- Fixed lowest stage of a telescopic camera mast; 100 a year.
- Datum: mast axis, z = 0 on the foot plate to which it is welded; x across, y fore and aft.
- The next stage is a 66 (x) × 40 (y) tube that rises 305 from z = 0. A sliding collar, 73.4 × 47.4, surrounds its lowest 30.
- A fixed collar, 73.7 × 47.7 and 30 high, sits flush in this part's mouth. The tips of M3 screws hold it at mid-height, x = ±14, from both y sides.
- When down, the next stage carries a plate whose underside is at z = 624.
- A lifting actuator stands to the right: stay within x = 42.
- Load: 100 N sideways at z = 1,490 with the mast up.
- Rain and mud; leads run inside.

The collars want a smooth rectangle of 74 × 48 mm inside. An 80 × 54 × 3 mm extruded box gives that without machining, and keeps within the actuator's limit at x = 40. 6063-T6 extrudes cleanly and welds to the foot.

I saw it 582 mm long. With the mast up, the sliding collar ends at z = 335 and the fixed one starts at 552, which leaves 217 mm between them to resist tilting. The top also stays 42 mm under the next stage's plate when the mast is down.

The side load makes 149 N m at the foot. About the weak axis that is 149,000 / 13,600 = 11 MPa, low enough for metal softened by the weld.

The only other work is four M3 threads, 15 mm below the top, and a 0.3 mm edge break round the mouth.

CAD program (FreeCAD, mm):

```python
"""Outer mast."""

import FreeCAD as App
import Part
from FreeCAD import Vector

EDGE_BREAK = 0.3  # brushed by hand on the ends of tubes too long for the tumbler
FORE = Vector(0, 1, 0)

MAST_T = 3
COLLAR_L = 30
PEGS = (-14, 14)  # what holds the guides

w, h, low, top = 80, 54, 313, 895
length = top - low

tube = Part.makeBox(w, h, length, Vector(-w / 2, -h / 2, 0))
corners = [e for e in tube.Edges if abs(e.CenterOfMass.z - length / 2) < 0.01]
tube = tube.makeFillet(MAST_T, corners)
rim = [e for e in tube.Edges if e.BoundBox.ZMin > length - 0.01]
tube = tube.makeChamfer(EDGE_BREAK, rim)

bore = Part.makeBox(
    w - 2 * MAST_T, h - 2 * MAST_T, length + 2, Vector(-w / 2 + MAST_T, -h / 2 + MAST_T, -1)
)
holes = [
    Part.makeCylinder(3 / 2, h + 2, Vector(x, -h / 2 - 1, length - COLLAR_L / 2), FORE)
    for x in PEGS
]

result = tube.cut(bore).cut(holes)
Part.show(result)
```
